An intermediate gear in a wheel housing turns on a ball bearing, 10 x 26 x 8. We need the fixed axle for that bearing.

Take the gear room's floor as zero. The bearing must stand from 2 to 10 mm above it. The floor is 8 mm thick, and the cover's inner face lies 10.1 above it, with 5.9 mm of metal. Both are aluminium with water outside, so neither may be pierced. The cover is put on last, over this axle and two dowels, and must slide on by hand. Two gear meshes push the bearing sideways with 562 N together, in either direction. The room is greased. Each machine has four, so plan for 240 a year.

Held at one end only, the axle would lean under load and spoil the mesh, so it is supported in floor and cover. It is a small turned pin of stainless 303, 19.3 mm long.

The lower end is 10.02 mm and presses 5.4 mm into the floor. A collar, 14 across and 2 thick, stops it there and sets the bearing's height; it touches only the inner ring. The journal above is 10.01 mm, a light press for that ring. The top is 9.96 mm, so the cover slides on, and it reaches 3.8 mm into a blind hole.

Between its two supports the pin sees about 2,000 N mm, or 20 MPa. The cover's hole is the softer spot: 333 N on 3.8 x 10 mm gives 9 MPa, which is low for aluminium.

The part in build123d (millimetres):

```python
"""Idler pin. z = 0 is the housing's outer face, 8 mm below the gear room's floor; z points to the cover."""

from functools import cache
from build123d import *

CASE_FLOOR = 8
SNUG = 0.01
TIGHT = 0.02


def rounded(points, r=0):
    """A polygon; a third number at a point is the radius there."""
    with BuildSketch() as s:
        with BuildLine():
            Polyline(*[p[:2] for p in points], close=True)
        make_face()
        for p in points:
            if radius := p[2] if len(p) > 2 else r:
                fillet(s.vertices().sort_by_distance((p[0], p[1], 0))[0], radius)
    face = s.sketch.face()
    return face if face.normal_at().Z > 0 else -face


def turned(start, outside, inside=(), edge=0.3):
    """A turned body along z from start. outside and inside list (diameter, z at which it ends); outer corners are chamfered."""
    def steps(rows):
        return [(d / 2, z) for (d, end), before in zip(rows, [start] + [z for _, z in rows]) for z in (before, end)]
    corners = [Vector(p) for p in steps(outside) + steps(list(inside) or [(0, outside[-1][1])])[::-1]]
    points = []
    for a, b, c in zip(corners[-1:] + corners, corners, corners[1:] + corners[:1]):
        if edge and b.X > 0 and (b - a).cross(c - b).Z > 0 and min((b - a).length, (c - b).length) > 2.6 * edge:
            points += [b + (a - b).normalized() * edge, b + (c - b).normalized() * edge]
        else:
            points.append(b)
    revolve(Plane.XZ * rounded([(p.X, p.Y) for p in points]), Axis.Z)


@cache
def make_idler_pin():
    with BuildPart() as p:
        turned(2.6, [(10 + TIGHT, CASE_FLOOR), (14, 10), (10 + SNUG, 18), (9.96, 21.9)])
    return p.part


result = make_idler_pin()
```
